The grab of a sewer robot has two shells of 1.5 mm sheet, and inside each sits the part that hinges it. Measured on the inner face of the shell's back, from its top edge, the hinge axis lies 21.7 mm down and 25.5 mm in. The shell has two holes on its centre line, 62 and 116 mm down, for M6 screws that enter from outside and also hold the closing cylinder's clevis. The fixed hanger between the hinge points is 98.8 mm wide over its bushes and needs about 0.6 mm of play a side; the hinge pin is 10 mm. Cylinder and silt together load the hinge with up to about 690 N. Wet grit gets everywhere, and 300 are wanted a year.

The hinge needs two ears, wide apart, on a thin shell that cannot carry them alone. A channel folded from 2 mm stainless 304 gives both ears and a back that stiffens the shell.

The ears stand 100 mm apart inside, which leaves the hanger its 0.6 mm a side. Their holes are reamed in line to 10.05 mm after folding, because two holes cut in the flat would not line up well enough for the pin. Half of 690 N on 10 x 2 mm gives 17 MPa in each.

The ears are deepest at the hinge, 38.5 mm, and taper to 16 mm at the far end, so they take little room from the silt. The back runs on past both screw holes. These are 8.7 mm, for pressed-in M6 nuts, so the screws can be driven from outside alone. Two slots of 84 x 24 mm take out weight beside the screw line.

The model, in FreeCAD:

```python
"""Jaw bracket."""

import math

import FreeCAD as App
import Part
from FreeCAD import Vector

CLINCH_HOLE = {4: 5.4, 5: 6.4, 6: 8.7}


def grid(xs, ys, z=0):
    return [Vector(x, y, z) for x in xs for y in ys]


PLATE = 2
PIN = 10
PIN_FIT = 0.05
JAW_PIVOT = (98, 430)
JAW_SEAM = 0.5
JAW_T = 1.5
JAW = ((122, 455), (146, 270), (132, 195), (80, 148), (JAW_SEAM, 134))
JAW_BACK = App.Placement(
    Vector(JAW[0][0], 0, JAW[0][1]),
    App.Rotation(
        Vector(JAW[1][0] - JAW[0][0], 0, JAW[1][1] - JAW[0][1]),
        Vector(0, 1, 0),
        Vector(JAW[0][1] - JAW[1][1], 0, JAW[1][0] - JAW[0][0]),
        "ZXY",
    ),
)  # x down the back, z outward
JAW_BOLTS = grid((62, 116), (0,))
JAW_GAP = 100

XZ = App.Rotation(Vector(1, 0, 0), 90)
YZ = App.Rotation(Vector(1, 1, 1), 120)


def outline(points, base, rotation):
    """A polygon with rounded corners; a third number is that corner's own radius."""
    corners = [Vector(p[0], p[1], 0) for p in points]
    bends = []
    for k, p in enumerate(points):
        corner = corners[k]
        r = p[2] if len(p) > 2 else 0
        if not r:
            bends.append((corner,))
            continue
        a = (corners[k - 1] - corner).normalize()
        b = (corners[(k + 1) % len(corners)] - corner).normalize()
        half = a.getAngle(b) / 2
        reach = r / math.tan(half)
        middle = corner + (a + b).normalize() * (r / math.sin(half) - r)
        bends.append((corner + a * reach, middle, corner + b * reach))
    edges = []
    for k, bend in enumerate(bends):
        edges.append(Part.LineSegment(bends[k - 1][-1], bend[0]).toShape())
        if len(bend) == 3:
            edges.append(Part.Arc(*bend).toShape())
    face = Part.Face(Part.Wire(edges))
    face.Placement = App.Placement(base, rotation)
    return face


def holes(places, d):
    """Holes along z through a sheet."""
    return [Part.makeCylinder(d / 2, 8, p - Vector(0, 0, 4)) for p in places]


def cross_hole(x, z, d, length=300):
    """A hole along y through a whole limb."""
    return Part.makeCylinder(d / 2, length, Vector(x, -length / 2, z), Vector(0, 1, 0))


def slots(places, length, width, depth=4):
    r = width / 2
    s = length / 2 - r
    wire = Part.Wire([
        Part.LineSegment(Vector(-s, -r, -depth), Vector(s, -r, -depth)).toShape(),
        Part.Arc(Vector(s, -r, -depth), Vector(s + r, 0, -depth), Vector(s, r, -depth)).toShape(),
        Part.LineSegment(Vector(s, r, -depth), Vector(-s, r, -depth)).toShape(),
        Part.Arc(Vector(-s, r, -depth), Vector(-s - r, 0, -depth), Vector(-s, -r, -depth)).toShape(),
    ])
    slot = Part.Face(wire).extrude(Vector(0, 0, 2 * depth))
    return [slot.translated(p) for p in places]


def trim(shape, points):
    """Cuts the walls of a channel to their outline, seen along y."""
    return shape.common(outline(points, Vector(0, -300, 0), XZ).extrude(Vector(0, 600, 0)))


def in_frame(frame, point):
    """A (radius, z) point as the (x, z) of a slanted frame."""
    p = frame.inverse().multVec(Vector(point[0], 0, point[1]))
    return p.x, p.z


def tray(half, depth, t, length):
    """A channel along x with its back's outer face on z = 0 and its legs toward -z."""
    r = t  # inside bend radius
    section = [
        (half, -depth), (half, 0, r + t), (-half, 0, r + t), (-half, -depth),
        (t - half, -depth), (t - half, -t, r), (half - t, -t, r), (half - t, -depth),
    ]
    return outline(section, Vector(-length, 0, 0), YZ).extrude(Vector(2 * length, 0, 0))


bracket = tray(JAW_GAP / 2 + PLATE, 50, PLATE, 140)
x, z = in_frame(JAW_BACK * App.Placement(Vector(0, 0, -JAW_T), App.Rotation()), JAW_PIVOT)
bracket = trim(bracket, [(8, 1), (8, z - 13, 12), (x + 14, z - 13, 12), (128, -16, 4), (128, 1)])
bracket = bracket.cut(
    [cross_hole(x, z, PIN + PIN_FIT)]
    + holes(JAW_BOLTS, CLINCH_HOLE[6])
    + slots(grid((66,), (-27, 27)), 84, 24)
)

result = bracket
Part.show(result)
```
